- The trunnion on each side of a tilting camera head. The same piece serves the motor's side and the encoder's side.
- Datum: the head's middle plane, distances outward along the tilt axis in mm.
- Head: side face at 16, with a 7 mm bore through its 2.5 mm wall. The front half of its housing is 31.6 wide and slides in between the two fitted hubs.
- Ring magnet: 8 mm bore, starting at 20.6; up to 3.8 long.
- Bearing MR106, 6 by 10 by 3, from 25.2 to 28.2; its inner ring is 7.1 across outside.
- Fixed drum: mouth at 21.2, 20 across inside, and 22.8 across outside for its first 1.6 mm. Dust should be kept out of it.
- A camera cable with a plug of 4 by 1.5 mm must pass along the axis.
- Loads: 9 mN m, and 3 N sideways in a hard landing.
- 300 a year.

Bearing journal, magnet seat and spigot must share one axis, or the camera wobbles and the encoder reads wrong. They are turned from 6061-T6 in one chucking, with the back of the flange cut by the same set-up.

The 4.8 mm bore follows from the plug, whose diagonal is 4.3. It leaves a 0.6 mm wall under the 6 mm journal. There 3 N acts 1.5 mm away, under 1 MPa.

A spigot of 6.97 mm centres the hub in the head. A 30 mm flange gives the bond its area, and its 0.4 mm chamfer guides the housing's front half in, with 0.2 a side.

The neck's face stops 0.6 short of the drum's mouth. A plain 21 mm neck would hide the 20 mm mouth only along the axis: the 0.6 gap would be open all round, and dust could go straight in to the magnet. So the neck is 24.6 across and has a rim, 23.4 across inside, that reaches out to 22.0. The rim overlaps the drum by 0.8 with 0.3 of air round it, and dust has no straight way in through the gap. A 6.9 mm land before the journal touches only the bearing's inner ring.

CAD program (FreeCAD, mm):

```python
"""Camera hub."""

import FreeCAD as App
import Part
from FreeCAD import Vector

SLIP = 0.03
HEAD_W = 32
FLANGE_LEAD_IN = 0.4
HEAD_ROOM = (27, 31, 10)
FLANGE_D, FLANGE_X, NECK_D, NECK_X = 30, 18.5, 24.6, 20.6
NECK_RIM = (23.4, 22)  # keeps dust from the drum's mouth: across inside, and how far out it reaches
SPIGOT_D, MAGNET_SEAT, HUB_BORE = 7, 8, 4.8  # the bore passes the camera cable's plug, 4 x 1.5, lengthwise
TILT_BORE = 6
TILT_BEARING_W = 3
TILT_RACES = (7.1, 8.6)
DRUM_BEARING_X = 25.2


def turned(profile):
    """Revolves (radius, height) corners about z."""
    points = [Vector(r, 0, z) for r, z in profile]
    face = Part.Face(Part.makePolygon(points + points[:1]))
    return face.revolve(Vector(0, 0, 0), Vector(0, 0, 1), 360)


SPIGOT_R, MAGNET_R, HUB_BACK, HUB_END = (SPIGOT_D - SLIP) / 2, MAGNET_SEAT / 2 - 0.02, HEAD_ROOM[0] / 2, DRUM_BEARING_X + TILT_BEARING_W
TILT_JOURNAL_R = (TILT_BORE + 0.004) / 2
TILT_LAND = TILT_RACES[0] / 2 - 0.1
HUB_OUTSIDE = [(SPIGOT_R - 0.3, HUB_BACK), (SPIGOT_R, HUB_BACK + 0.3), (SPIGOT_R, HEAD_W / 2), (FLANGE_D / 2 - FLANGE_LEAD_IN, HEAD_W / 2), (FLANGE_D / 2, HEAD_W / 2 + FLANGE_LEAD_IN),
               (FLANGE_D / 2, HEAD_W / 2 + 1.2), (FLANGE_D / 2 - 1.6, FLANGE_X), (NECK_D / 2, FLANGE_X), (NECK_D / 2, NECK_RIM[1] - 0.3), (NECK_D / 2 - 0.3, NECK_RIM[1]), (NECK_RIM[0] / 2, NECK_RIM[1]), (NECK_RIM[0] / 2, NECK_X), (MAGNET_R, NECK_X), (MAGNET_R, DRUM_BEARING_X - 0.6), (TILT_LAND, DRUM_BEARING_X - 0.3),
               (TILT_LAND, DRUM_BEARING_X), (TILT_JOURNAL_R, DRUM_BEARING_X), (TILT_JOURNAL_R, HUB_END - 0.3), (TILT_JOURNAL_R - 0.3, HUB_END)]

result = turned([(HUB_BORE / 2, HUB_BACK), *HUB_OUTSIDE, (HUB_BORE / 2, HUB_END)])
Part.show(result)
```
